- Two of these washers grip a brake star between them on a motor shaft. The star slips when the joint takes a shock.
- The shaft is 35 mm in diameter, with a flat 16.7 mm from its axis. Each washer must turn with the shaft yet slide along it.
- A friction facing, 35 x 42 mm and 0.8 mm thick, is bonded to one side.
- A wave spring presses the stack with 145 N, on a ring from 35.6 to 41.6 mm.
- The pair slips at 2.2 N·m, so each washer passes 1.1 N·m to the shaft.
- One washer lies on the inner ring of a ball bearing. The bearing's fixed outer ring comes level with that face from 43.6 mm outward, and a fixed lip of 43.9 mm bore surrounds the washer.
- The place is dry, at up to 3,030 rpm.
- 10,000 a year are needed.

The facing sets the outside at 42 mm, which stays clear of the bearing's fixed ring and of the lip round it. The bore is 35.1 mm, with a straight side 16.75 mm from the centre. That leaves 0.05 mm to the shaft and its flat, so the washer slides under the spring but cannot turn.

The flat is about 10.5 mm wide, so it drives at a lever of about 5.2 mm. 1.1 N·m then presses on its edge with some 210 N. A thickness of 1.2 mm gives that edge something to bear on, and backs the facing where the wave spring touches only at its crests.

Stainless 304 needs no plating, which could flake off under the bonded facing. The part is flat, so a compound die blanks outside and bore in one stroke and keeps them concentric.

The model, in CadQuery:

```python
"""Medium clutch washer."""

import math
import cadquery as cq

WASHER_T, FACING_W, CLUTCH_FLAT = 1.2, 3.5, 0.8

rear = ("6807", 35, 47)

bore = rear[1] / 2 + 0.05
flat_x = bore - CLUTCH_FLAT
flat_y = math.sqrt(bore**2 - flat_x**2)

opening = (
    cq.Workplane("XY")
    .moveTo(flat_x, flat_y)
    .threePointArc((-bore, 0), (flat_x, -flat_y))
    .close()
    .extrude(WASHER_T)
)

result = cq.Workplane("XY").circle(rear[1] / 2 + FACING_W).extrude(WASHER_T).cut(opening)
```
